We need 120 rear shafts a year. Each takes drive from a clutch and passes it to two wheels and two gear trains. Positions are from the shaft's middle, left positive.

- Needle bearings, 20 mm bore: centred at ±55.7. Water seals, 20 mm: outer lips at ±67.5.
- Gears, 20 mm bore: 35 to 48.5 on each side, with 5 × 12 keys.
- Worm wheel, 20.05 mm bore, running free: -34.8 to 7.
- Clutch dog, 22 mm bore: 14.1 to 34.9, with a 6 × 18 key.
- Clutch cage, turning with the wheel: 22.4 mm bore from 7 to its floor at 14.
- Hubs with a 12 mm hexagon socket: 71 to 77 on each side, each held by a 2.5 mm washer and an M8 locknut.

The shaft must slide in from the left through dog, cage and wheel, which are already in place. Peak torque is 40 N m, possibly all at one hub. A drop puts 880 N on a tyre at 153. Oil inside, sewage outside.

Needles want a hard journal and the seals a rustproof one, so I use stainless 420, turned from both ends, hardened and ground. The threads stay soft.

At a needle bearing the drop gives 880 N × 97 mm = 85 N m, or 109 MPa in 20 mm, and about 130 MPa at the gears' key seats. The hexagon carries a hub's 40 N m at about 120 MPa, reckoned on its inscribed circle. The hub joint itself sees 72 N m in a drop and needs a test.

Only the dog's seat is larger, 21.96 mm from 7.1 to 34.9. The plain 20 mm right end therefore passes dog, cage and wheel freely, and the step ends up beside the wheel.

The ground journals run to ±69, which is 1.5 mm past the outer lips. They then taper to 17.7 mm, so that the seals slide on unhurt. Three closed key seats and a centre hole in each end complete it. The mouth of each centre hole is a 60° cone, 4 mm wide and 1.3 mm deep, because in a common 90° countersink the grinder's 60° centres would bear only on an edge.

The model, in CadQuery:

```python
"""Cross shaft."""

from math import cos, radians, tan
import cadquery as cq

RIGHT, LEFT = -1, 1
SIDES = (RIGHT, LEFT)
UP = (0, 0, 1)
AHEAD = (1, 0, 0)
BODY_HALF = 49
JOURNAL_D, JOURNAL_L, AXLE_HEX, AXLE_HEX_L, AXLE_END = 20, 22, 12, 5.5, 41.5
TRACK_END, SEAL_LEAD_D = 20, 17.7  # the journal runs on 1.5 past the seal's outer lip, then leads in at 30 degrees
HEX_FIT, END_FLOAT = AXLE_HEX - 0.08, 0.1
GEAR_KEY = 5
GEAR_KEY_L = 12
DRIVE_HUB_L = 14
WHEEL_W = 14
DOG_BORE = 22
DOG_KEY = 6
DOG_KEY_L = 18
CAGE_FLOOR = 14
DRILL_POINT = 140


def outline(d, depth, sink, sink_angle):
    """A countersunk hole's points (diameter, depth), from its mouth to the drill's point."""
    return [
        (sink, 0),
        (d, (sink - d) / 2 / tan(radians(sink_angle / 2))),
        (d, depth),
        (0, depth + d / 2 / tan(radians(DRILL_POINT / 2))),
    ]


def corners(profile):
    """A turned profile's points (diameter, height, and a chamfer if there is one) as (radius, height)."""
    points = [cq.Vector(p[0] / 2, p[1]) for p in profile]
    out = []
    for k, (given, p) in enumerate(zip(profile, points)):
        neighbours = (points[k - 1], points[(k + 1) % len(points)])
        out += [p + (q - p).normalized() * given[2] for q in neighbours] if len(given) > 2 else [p]
    return [(p.x, p.y) for p in out]


THREAD_AT = JOURNAL_L + AXLE_HEX_L
HEX_TURNED = 13.4
AXLE_THREAD = (8, THREAD_AT + 2, AXLE_END)  # diameter, from, to
CENTRE_HOLE = outline(2.5, 4, sink=4, sink_angle=60)  # for the grinder's centres
AXLE_TIP = [
    (JOURNAL_D, TRACK_END), (SEAL_LEAD_D, JOURNAL_L), (HEX_TURNED, JOURNAL_L), (HEX_TURNED, THREAD_AT, 0.4), (6.4, THREAD_AT), (6.4, AXLE_THREAD[1]), (8, AXLE_THREAD[1]), (8, AXLE_END, 0.8),
    *[(d, AXLE_END - z) for d, z in CENTRE_HOLE],
]
DOG_SEAT = (DOG_BORE - 0.04, WHEEL_W / 2 + END_FLOAT, BODY_HALF - DRIVE_HUB_L - END_FLOAT)  # diameter, from, to
CROSS_TIP = [(d, z + BODY_HALF, *edge) for d, z, *edge in AXLE_TIP]
CROSS_SHAFT = [*[(d, -z, *edge) for d, z, *edge in CROSS_TIP[::-1]], (JOURNAL_D, DOG_SEAT[1]), (*DOG_SEAT[:2], 0.4), (*DOG_SEAT[::2], 0.3), (JOURNAL_D, DOG_SEAT[2]), *CROSS_TIP]
CROSS_KEYS = [*[(GEAR_KEY, GEAR_KEY_L, side * (BODY_HALF - DRIVE_HUB_L / 2), 7) for side in SIDES], (DOG_KEY, DOG_KEY_L, (CAGE_FLOOR + DOG_SEAT[2]) / 2, 7.5)]


def hex_flats(side):
    return (
        cq.Workplane("XY", origin=(0, 0, side * (BODY_HALF + JOURNAL_L)))
        .circle(JOURNAL_D / 2)
        .polygon(6, HEX_FIT / cos(radians(30)))
        .extrude(side * AXLE_HEX_L)
    )


def key_seat(size, length, middle, floor):
    """A key's seat in a shaft along z; the key stands toward x."""
    return cq.Workplane(cq.Plane((floor, 0, middle), UP, AHEAD)).slot2D(length, size).extrude(size)


shaft = cq.Workplane("XZ").polyline(corners(CROSS_SHAFT)).close().revolve(360, (0, 0, 0), (0, 1, 0))
for side in SIDES:
    shaft = shaft.cut(hex_flats(side))
for key in CROSS_KEYS:
    shaft = shaft.cut(key_seat(*key))

result = shaft
```
